Lid of a mower's sealed electronics tub; controls and a floating body sit on it. Datum: x behind the drive axle, z above the lawn, mm.

- Rim z 142, half outline (-135,62) (-100,112) (140,112) (175,124) (258,124) (325,52), R18; seal 1.8 outside. Tub: glass-filled PP.
- 3.9 screws, mirrored: (-144,35) (-125,92) (-50,121) (45,121) (125,121) (205,133) (299,93) (334,28); columns to z 165, each with an O-ring 5.5x1 in its top: (30,80) (123,84).
- Body posts (-88,0,172) (235,±107,180), screws ±21 in x, magnet sensors 11 off-axis inside; 70 N lift each. Body pegs Ø10, float 8: (-88,±93) (180,±92).
- Height dial (123,0): stem Ø14, O-ring 14x2, bearing top 213, 270°, detent balls Ø5 at radius 19. Cutter rods Ø8 (98,±38), tops 206, feet in sockets of the tub.
- Panel x 63–184, y ±44.5; lamps (172,±8) (172,±24). Key console on z 198, screws (241,±20). Circuit board top 193, screws (183,±16) (241,0). Rain contacts (283.5,±6). Service hole Ø40, x -20.
- Sun, water jets; 20,000 yearly.

ASA stands the sun, and one injection moulding can carry all these seats. The 3 mm wall steps to follow them: a deck at 180 for the rear posts, a trough at 172 for the front one, a plateau at 211 under dial and panel, and a floor at 198 for the keys.

ASA and the tub's PP expand differently, so the guide rods locate the lid. Its rim slots, 6.5 x 4.5, point at the rods and let the edge creep. The rods press into blind sockets from below, so they make no hole to seal. The post sensors read through the closed wall.

The dial's O-ring runs in a 17.3 bore, which squeezes its 2 mm cord by about a fifth, behind a lead-in of 18°. Sixteen dimples at radius 19 give a step every 22.5°. Rings with a 26 bore stop the 10 mm pegs after 8 mm. Two small tabs outside the rim take the gates, clear of the sealing face.

CAD program (build123d, mm):

```python
"""Lid."""

import math
from build123d import *

WALL, THIN = 3, 2.5
DRAFT = 1
PIN_DRAFT = 0.6
CORNER = 1.5
ROOT = 0.8
BIG, SMALL = 3.9, 2.9  # thread-forming screws
BIG_LENGTH, SMALL_LENGTH = 13, 9.5
PILOT, BOSS, CLEAR = 0.79, 2, 0.4  # pilot hole and boss in screw diameters; play of a through hole
GLUE = 0.1  # play of a glued seat
GATE_RELIEF = (3.2, 0.6)  # a pocket for the scar of a neighbour's gate: diameter, depth
SCREW_RING, RING_SEAT, RING_GROOVE = (4, 1), 0.75, 1.3  # the O-ring round a screw that enters the chassis; depth and width of a groove, in cords
FRONT_POST, REAR_POST = (-88, 0, 172), (235, 107, 180)
POSTS = [FRONT_POST, (REAR_POST[0], -REAR_POST[1], REAR_POST[2]), REAR_POST]
POST_BELL = (14, 20, 30)
POST_WALL = 2
COLLAR_SCREW = 21
COLLAR_H = 5
SPIGOT_H = 4
FLOAT = 8
STOP_PEG_D = 10
STOP_RING_H = 8
STOP_PEGS = [(-88, 93, 11), (180, 92, 17)]  # x, y; the third number isn't used here
PLAN = [(-135, 62), (-100, 112), (140, 112), (175, 124), (258, 124), (325, 52)]
PLAN_R, TUB_DRAFT = 18, 1.5
RIM_Z = 142
FLANGE_W = 7
EAR_D = 10
LID_SCREWS = [(-144, 35), (-125, 92), (-50, 121), (45, 121), (125, 121), (205, 133), (299, 93), (334, 28)]
LID_EAR_D, LID_SLOT = 12, (6.5, 4.5)  # the slots point at the guide rods, which locate the lid, so that lid and tub may shrink and swell differently
LID_GATE, LID_GATE_D = (90, 121), 7  # a tab on each side, past the tub's rim, takes the gate's scar
DECK_SCREWS = [(30, 80), (123, 84)]
DECK_SEAT = 168
DECK_HOLE = 4.8
DECK_Z, TROUGH_Z, PLATEAU_Z, KEY_FLOOR_Z = REAR_POST[2], FRONT_POST[2], 211, 198
TROUGH_X, TROUGH_Y = 30, 62
PLATEAU_X, PLATEAU_Y, PLATEAU_R, PLATEAU_DRAFT = (41, 295), 61, 25, 6
PLATEAU_END = (250, 264)  # where it slopes down
NOTCH_X, NOTCH_Y = 193, 37.5
PANEL_X = (63, 184)
PANEL_Y = 44.5
PANEL_R = 6
PANEL_SINK = 1
PANEL_HOLE = 48
PANEL_GATE_X, CONSOLE_GATE_X = 84, 201  # under the panel and the console's front wall, each over a pocket in the lid
LED_X = 172
LED_YS = (-24, -8, 8, 24)
LED_D = 3.2
LED_FLOAT = 0.8  # the first light pipe locates the guide, the last clocks it in a slot so much longer, and those between stand clear
CAP_X = -20
CAP_HOLE = 40
CONSOLE_SCREWS = [(241, 20)]
KEY_R = 6
DISH_X, DISH_Y, DISH_DEEP = 277, 25, 2.5  # the recess behind the stop key
RAIN_PINS = [(283.5, 6)]  # two stainless screws in it, which a raindrop bridges
DIAL_TURN = 270
DIAL_SEAT = 213
DETENT_R = 19
DETENT_BALL = 5
DETENT_DEEP = 0.8
DIMPLES = 16
DIMPLE_FLANK = 30
CUTTER_X, CUT, LIFT = 123, 40, 40  # set to 40, in the middle of 20 to 60
CUP_TOP = 137
ROD_X, ROD_Y, ROD_D, ROD_L, ROD_Z = -25, 38, 8, 90, 116  # the cutter's guide rods: x from the dial's axis, y, diameter, length, height of the foot
ROD_PRESS = 0.04
OVERRUN = 0.5
ROD_SOCKET_Z = CUT + LIFT / 2 + CUP_TOP + OVERRUN
CAM_R = 21
CAM_TOP = 203
CAM_STEM_D = 14
CAM_LUG = 16
DIAL_GLAND_D = 17.3
DIAL_GLAND_W = 2.8
DIAL_LEAD = (1.8, 18)
DIAL_GLAND_Z = CAM_TOP + 0.3 + DIAL_LEAD[0]  # the ring lies on the stem's shoulder, past the lead-in
BOARD_T = 1.6
PANEL_AT = (218, 0, 191.4)
PANEL_HOLES = [(-35, -16), (-35, 16), (23, 0)]
HALL_HOLES = [(12, 0), (24, 0)]
HALL_DROP = 8.5
HALL_OFFSET = 11  # beside the post's axis, where the magnet's field falls fastest
HALL_WAYS = [(0, 90), (90, 180), (-90, 180)]  # for each post: the side on which its sensor lies, and the way that the board points


def lean(height, angle=DRAFT):
    return abs(height) * math.tan(math.radians(angle))


def mirrored(points):
    """Points of the right side, and their twins on the left."""
    return [(x, -y, *rest) for x, y, *rest in points] + list(points)


def around(points):
    """A closed outline from the points of its right side."""
    return list(points) + [(x, -y) for x, y in points[::-1] if y]


def polar(radius, angle):
    return radius * math.cos(math.radians(angle)), radius * math.sin(math.radians(angle))


def outline(points, radius=0, grow=0):
    """A flat face with round corners, drawn grow further out."""
    if sum(a[0] * b[1] - b[0] * a[1] for a, b in zip(points, points[1:] + points[:1])) < 0:
        points = points[::-1]
    with BuildSketch() as sketch:
        Polygon(*points, align=None)
        if radius:
            fillet(sketch.vertices(), radius)
        if grow:
            offset(amount=grow, kind=Kind.INTERSECTION)
    return sketch.sketch.face()


def oblong(x0, x1, half, radius=0, grow=0):
    return outline(around([(x0, half), (x1, half)]), radius, grow)


def slot_face(length, width, turn=0):
    with BuildSketch() as sketch:
        SlotOverall(length, width, rotation=turn)
    return sketch.sketch.face()


def heading(start, end):
    return math.degrees(math.atan2(end[1] - start[1], end[0] - start[0]))


def profile(*points):
    """A face in the XZ plane, to revolve about z or to extrude along y."""
    return Face(Wire.make_polygon([(x, 0, z) for x, z in points]))


def sector(r0, r1, z0, z1, middle, angle):
    return Solid.revolve(profile((r0, z0), (r1, z0), (r1, z1), (r0, z1)), angle, Axis.Z).moved(Rot(0, 0, middle - angle / 2))


def tapered(face, root, tip, angle=DRAFT):
    """The face at the height root, drawn to tip with draft."""
    way = (0, 0, abs(tip - root))
    solid = Solid.extrude_taper(face, way, angle) if angle else Solid.extrude(face, way)
    return (solid if tip > root else solid.mirror(Plane.XY)).moved(Pos(0, 0, root))


def cone(d, root, tip, angle=DRAFT):
    """Along z with draft, d across at its tip."""
    plane = Plane((0, 0, root), x_dir=(1, 0, 0), z_dir=(0, 0, tip - root))
    return Solid.make_cone(d / 2 + lean(tip - root, angle), d / 2, abs(tip - root), plane) if angle else Solid.make_cylinder(d / 2, abs(tip - root), plane)


def pad(face, root, tip, angle=DRAFT, mode=Mode.ADD):
    add(tapered(face, root, tip, angle), mode=mode)


def pocket(face, mouth, floor, angle=DRAFT):
    pad(face, mouth, floor, angle, Mode.SUBTRACT)


def peg(d, root, tip, angle=DRAFT):
    add(cone(d, root, tip, angle))


def bore(d, mouth, floor, angle=0):
    add(cone(d, mouth, floor, angle), mode=Mode.SUBTRACT)


def reamed(d, mouth, floor):
    """A blind seat, down to the point of its drill."""
    r = d / 2 - 0.1
    bore(d, mouth, floor)
    add(Solid.make_cone(r, 0, lean(r, 31), Plane((0, 0, floor), z_dir=(0, 0, floor - mouth))), mode=Mode.SUBTRACT)


def ring_groove(ring, face, way, counterbore=False):
    """For an O-ring in a flat face; way is the sign of z into the piece. A ring round a screw lies in a plain counterbore."""
    bore_d, cord = ring
    r, wide, floor = (bore_d + cord) / 2, RING_GROOVE * cord, face + way * RING_SEAT * cord
    inner, outer = (0, bore_d / 2 + wide) if counterbore or ring == SCREW_RING else (r - wide / 2, r + wide / 2)
    add(Solid.revolve(profile((inner, face), (outer, face), (outer, floor), (inner, floor)), 360, Axis.Z), mode=Mode.SUBTRACT)


def gate_relief(face, way):
    """For the scar of a neighbour's gate; way is the sign of z into the piece."""
    bore(GATE_RELIEF[0], face, face + way * GATE_RELIEF[1], DRAFT)


def pilot_hole(screw, mouth, floor):
    return cone(screw * PILOT - 2 * lean(floor - mouth, PIN_DRAFT), mouth, floor, PIN_DRAFT)


def screw_boss(screw, root, tip, floor=None):
    """A boss with its cored pilot hole."""
    peg(screw * BOSS, root, tip)
    add(pilot_hole(screw, tip, root if floor is None else floor), mode=Mode.SUBTRACT)


def creases(solid, hollow=None, among=None):
    """Its sharp edges; hollow picks the inside corners, or the others."""
    sides = {}
    for face in solid.faces():
        for edge in filter(among, face.edges()):
            sides.setdefault(edge, []).append((face.normal_at(edge @ 0.5), edge % 0.5))
    sharp = [(edge, *pair) for edge, pair in sides.items() if len(pair) == 2 and pair[0][0].get_angle(pair[1][0]) > 3]
    return ShapeList(edge for edge, (a, way), (b, _) in sharp if hollow in (None, a.cross(way).dot(b) > 0))


def off_base(edges, z):
    """Without those round an open end at the height z."""
    return [edge for edge in edges if abs((edge @ 0.5).Z - z) > 0.1]


def roots(solid, *heights):
    """Its inside corners that lie level at one of the heights."""
    return creases(solid, True, lambda edge: any(all(abs((edge @ t).Z - z) < 0.01 for t in (0, 0.5, 1)) for z in heights))


def rounded_profile(*points):
    """A face as profile gives it; a third number is that corner's radius."""
    face = profile(*(point[:2] for point in points))
    for x, z, radius in (point for point in points if len(point) == 3):
        face = face.fillet_2d(radius, face.vertices().sort_by_distance((x, 0, z))[:1])
    return face


def across(side, half, mode=Mode.ADD):
    """A profile drawn through from -half to half in y."""
    add(Solid.extrude(side.moved(Pos(0, -half, 0)), (0, 2 * half, 0)), mode=mode)


def plan(grow=0):
    return outline(around(PLAN), PLAN_R, grow)


def rod_spots(centre=CUTTER_X):
    return mirrored([(centre + ROD_X, ROD_Y)])


def panel_face(grow=0):
    return oblong(*PANEL_X, PANEL_Y, PANEL_R, grow)


def hall_places():
    """At each post's sensor, on the face of the lid that the post stands on."""
    return [Location((x + dx, y + dy, z), (0, 0, turn)) for (x, y, z), (side, turn) in zip(POSTS, HALL_WAYS) for dx, dy in [polar(HALL_OFFSET, side)]]


def panel_screws():
    return [(PANEL_AT[0] + x, y) for x, y in PANEL_HOLES]


def lid_form(depth):
    with BuildPart() as form:
        pad(plan(-depth), RIM_Z, DECK_Z - depth, TUB_DRAFT)
        fillet(form.faces().sort_by(Axis.Z)[-1].edges(), 2)
        pocket(oblong(-200, TROUGH_X, TROUGH_Y, 20, depth), DECK_Z + 1, TROUGH_Z - depth, 20)
        with BuildPart() as plateau:
            pad(oblong(*PLATEAU_X, PLATEAU_Y, PLATEAU_R, -depth), DECK_Z - WALL, PLATEAU_Z - depth, PLATEAU_DRAFT)
            if not depth:
                fillet(plateau.faces().sort_by(Axis.Z)[-1].edges(), 3)
            (start, end), low = (x - depth * 0.4 for x in PLATEAU_END), KEY_FLOOR_Z - depth
            across(profile((start, PLATEAU_Z - depth), (end, low), (400, low), (400, 230), (start, 230)), 100, Mode.SUBTRACT)
            pocket(oblong(NOTCH_X, 400, NOTCH_Y, KEY_R, depth), PLATEAU_Z + 1, low)
            pocket(oblong(DISH_X, 400, DISH_Y, KEY_R, depth), low, low - DISH_DEEP, 10)
        with Locations(*mirrored(DECK_SCREWS)):
            bore(EAR_D + depth * 1.7, DECK_Z, DECK_SEAT - depth, DRAFT)
        fillet(off_base(creases(form.part, hollow=not depth), RIM_Z), CORNER)  # the edges that become the wall's inside corners
    return form.part


def dial_gland():
    """The bore of the dial's O-ring; its lead-in is wider at the mouth than the ring, and has round edges."""
    r, top, mouth = DIAL_GLAND_D / 2, DIAL_GLAND_Z + DIAL_GLAND_W, DIAL_GLAND_Z - DIAL_LEAD[0]
    wide = r + lean(*DIAL_LEAD)
    return Solid.revolve(rounded_profile((0, top), (r, top), (r, DIAL_GLAND_Z, 0.5), (wide, mouth, 0.2), (wide + 0.5, mouth), (wide + 0.5, CAM_TOP), (0, CAM_TOP)), 360, Axis.Z)


under, plateau_under, floor_under = DECK_Z - WALL, PLATEAU_Z - WALL, KEY_FLOOR_Z - WALL
with BuildPart() as lid:
    add(lid_form(0))
    pad(plan(FLANGE_W), RIM_Z, RIM_Z + WALL)
    fillet(roots(lid.part, RIM_Z + WALL), CORNER)
    add(lid_form(WALL), mode=Mode.SUBTRACT)
    with Locations(*[Location(spot, heading((CUTTER_X + ROD_X, 0), spot)) for spot in mirrored(LID_SCREWS)]):
        peg(LID_EAR_D, RIM_Z, RIM_Z + WALL)
        pocket(slot_face(*LID_SLOT), RIM_Z, RIM_Z + WALL, 0)
    with Locations(*mirrored([LID_GATE])):
        peg(LID_GATE_D, RIM_Z, RIM_Z + WALL)
    with Locations(*mirrored(DECK_SCREWS)):
        bore(DECK_HOLE, DECK_SEAT, DECK_SEAT - WALL)
    with Locations((CAP_X, 0)):
        bore(CAP_HOLE, TROUGH_Z, TROUGH_Z - WALL)
    # the rings that stop the shell, its posts, and their sensor boards
    with Locations(*mirrored([(x, y) for x, y, _ in STOP_PEGS])):
        peg(STOP_PEG_D + 2 * FLOAT + 4.4, DECK_Z, DECK_Z + STOP_RING_H)
        bore(STOP_PEG_D + 2 * FLOAT, DECK_Z + STOP_RING_H, DECK_Z, DRAFT)
    fillet(roots(lid.part, DECK_Z), ROOT)
    with Locations(*POSTS):
        peg(2 * (POST_BELL[0] - POST_WALL), 0, SPIGOT_H)  # keeps the sleeve's foot under its collar
        bore(2 * (POST_BELL[0] - POST_WALL) - 3.6, SPIGOT_H, 0, DRAFT)
        with GridLocations(2 * COLLAR_SCREW, 0, 2, 1):
            peg(BIG * BOSS, -WALL, COLLAR_H - BIG_LENGTH - WALL)
            add(pilot_hole(BIG, 0, COLLAR_H - BIG_LENGTH - 1), mode=Mode.SUBTRACT)
    with Locations(*hall_places()):
        with Locations(*HALL_HOLES):
            screw_boss(SMALL, -WALL, -WALL - HALL_DROP, 0.4 - WALL)
    # panel, lamps and keys
    pocket(panel_face(0.2).cut(Face(Wire.make_circle(PANEL_HOLE / 2 - 0.2)).moved(Pos(CUTTER_X, 0))), PLATEAU_Z, PLATEAU_Z - PANEL_SINK, 0)
    with Locations((PANEL_GATE_X, 0, PLATEAU_Z - PANEL_SINK), (CONSOLE_GATE_X, 0, KEY_FLOOR_Z)):
        gate_relief(0, -1)
    first, *between, last = [(LED_X, y) for y in LED_YS]
    with Locations(first):
        bore(LED_D + GLUE, PLATEAU_Z, plateau_under)
    with Locations(*between):
        bore(LED_D + LED_FLOAT, PLATEAU_Z, plateau_under)
    with Locations(last):
        pocket(slot_face(LED_D + GLUE + LED_FLOAT, LED_D + GLUE, 90), PLATEAU_Z, plateau_under, 0)
    with Locations(*mirrored(CONSOLE_SCREWS)):
        bore(BIG + CLEAR, KEY_FLOOR_Z, floor_under)
        ring_groove(SCREW_RING, KEY_FLOOR_Z, -1)
    board_top = PANEL_AT[2] + BOARD_T
    for x, y in panel_screws():
        with Locations((x, y)):
            if x < NOTCH_X:
                screw_boss(SMALL, plateau_under, board_top)
            else:  # this boss goes on above the floor, inside the console
                peg(SMALL * BOSS, KEY_FLOOR_Z, board_top + SMALL_LENGTH + 2)
                screw_boss(SMALL, floor_under, board_top, board_top + SMALL_LENGTH)
    with Locations(*mirrored(RAIN_PINS)):
        bore(4 + CLEAR, KEY_FLOOR_Z - DISH_DEEP, floor_under - DISH_DEEP)
        ring_groove(SCREW_RING, KEY_FLOOR_Z - DISH_DEEP, -1)
    # height dial: bearing, seat of its O-ring, detents, end stop, and the sockets of the guide rods
    with Locations((CUTTER_X, 0)):
        peg(CAM_STEM_D + 6, PLATEAU_Z, DIAL_SEAT)
        peg(CAM_STEM_D + 7.5, plateau_under, CAM_TOP + 0.3)
        bore(CAM_STEM_D + 0.3, CAM_TOP, DIAL_SEAT, PIN_DRAFT)
        add(dial_gland(), mode=Mode.SUBTRACT)
        stop, web = 360 - DIAL_TURN - CAM_LUG, CAM_LUG - 5
        add(sector(CAM_R - 5.5, CAM_R - 3, CAM_TOP + 2, plateau_under, 180, stop - web))
        add([sector(CAM_STEM_D / 2 + 3, CAM_R - 2, CAM_TOP + 1, plateau_under, 180 + side * (stop - web) / 2, web) for side in (-1, 1)])
        with PolarLocations(DETENT_R, DIMPLES):
            point = DETENT_BALL / 2 * (1 / math.cos(math.radians(DIMPLE_FLANK)) - 1)  # of the cone, below the seated ball
            bore(2 * lean(point - 0.1, 90 - DIMPLE_FLANK), PLATEAU_Z, PLATEAU_Z - DETENT_DEEP - 0.1, 90 - DIMPLE_FLANK)
    with Locations(*rod_spots()):
        peg(ROD_D + 2 * THIN, plateau_under, ROD_SOCKET_Z)
        reamed(ROD_D - ROD_PRESS, ROD_SOCKET_Z, ROD_Z + ROD_L)

result = lid.part
```
